Two of these, joined face to face, make the sealed float that rights a pool cleaner. The float turns on a fixed 4.5 mm ASA axle between two hubs 48.5 mm apart, and the fork's crossbar begins 44 mm from the axle. Together the pair must lift at least 1.2 N in water, after their own weight. It goes down to 2.5 m, where the water presses with 25 kPa, and rolls along walls when it touches them. It must stay tight for three seasons of chlorine and sun. That makes 60,000 pieces a year, all from one tool if possible.

PP is light, turns well on ASA and can be welded, so the seam needs no glue or seal. Plain PP turns brittle in the sun, so it must be a grade stabilised against sunlight and chlorine. The cup is symmetrical about its axle, so one injection mould makes both halves.

At 74 mm across and 48 mm wide before welding, the pair displaces about 185 cm³. Less 36 g of plastic, that lifts 1.5 N. At 2.5 m each face carries π x 37² mm² x 0.025 MPa = 108 N. A centre tube takes part of it straight across to the other face, and keeps the axle's hole sealed from the inside. Its bore is 4.9 mm, with 0.4 mm of play.

Walls are 2.3 mm. Rim and tube both end in a rib 1.7 mm wide and 0.4 mm high for the hot plate to melt, so both seams close in one weld. The outer edge has a 10 mm radius, to roll off what it touches.

The part in CadQuery (millimetres):

```python
"""Float cup. Half of the float. Its centre tube takes the axle and props the face against the water's pressure; rim and tube end in ribs for the hot plate."""

from math import radians, tan
import cadquery as cq

DRAFT = 1
FINE_DRAFT = 0.6
FLOAT_D = 74
FLOAT_W = 48
FLOAT_EDGE = 10
FLOAT_CROWN = 1.5
FLOAT_WALL = 2.3
AXLE_D = 4.5
AXLE_PLAY = 0.4
MELT_W, MELT_H = 1.7, 0.4  # the weld's ribs, drawn before the hot plate takes their height


def tand(a):
    return tan(radians(a))


def turned(*profile):
    """A body of revolution about z, from corners (radius, height) or (radius, height, fillet)."""
    points = [p[:2] for p in profile]
    section = cq.Sketch().polygon([*points, points[0]])
    for p in profile:
        if len(p) > 2:
            corner = cq.selectors.NearestToPointSelector((p[0], p[1], 0))
            section = section.reset().vertices(corner).fillet(p[2])
    return cq.Workplane("XZ").placeSketch(section.reset()).revolve(360, (0, 0, 0), (0, 1, 0))


r, top, w = FLOAT_D / 2, FLOAT_W / 2, FLOAT_WALL
bore, lean = (AXLE_D + AXLE_PLAY) / 2, top * tand(FINE_DRAFT)
rib = [(r - w, 0), (r - w + MELT_W, 0), (r - w + MELT_W, MELT_H), (r, MELT_H)]
outside = [(r - top * tand(DRAFT), top - FLOAT_CROWN, FLOAT_EDGE), (bore + 2 * w, top), (bore + 0.5, top), (bore, top - 0.5), (bore + lean, MELT_H)]
tube = [(bore + w - MELT_W + lean, MELT_H), (bore + w - MELT_W + lean, 0), (bore + w + lean, 0), (bore + w + 2 * lean, top - w, 0.8)]

result = turned(*rib, *outside, *tube, (r - w - top * tand(DRAFT), top - FLOAT_CROWN - w, FLOAT_EDGE - w))
```
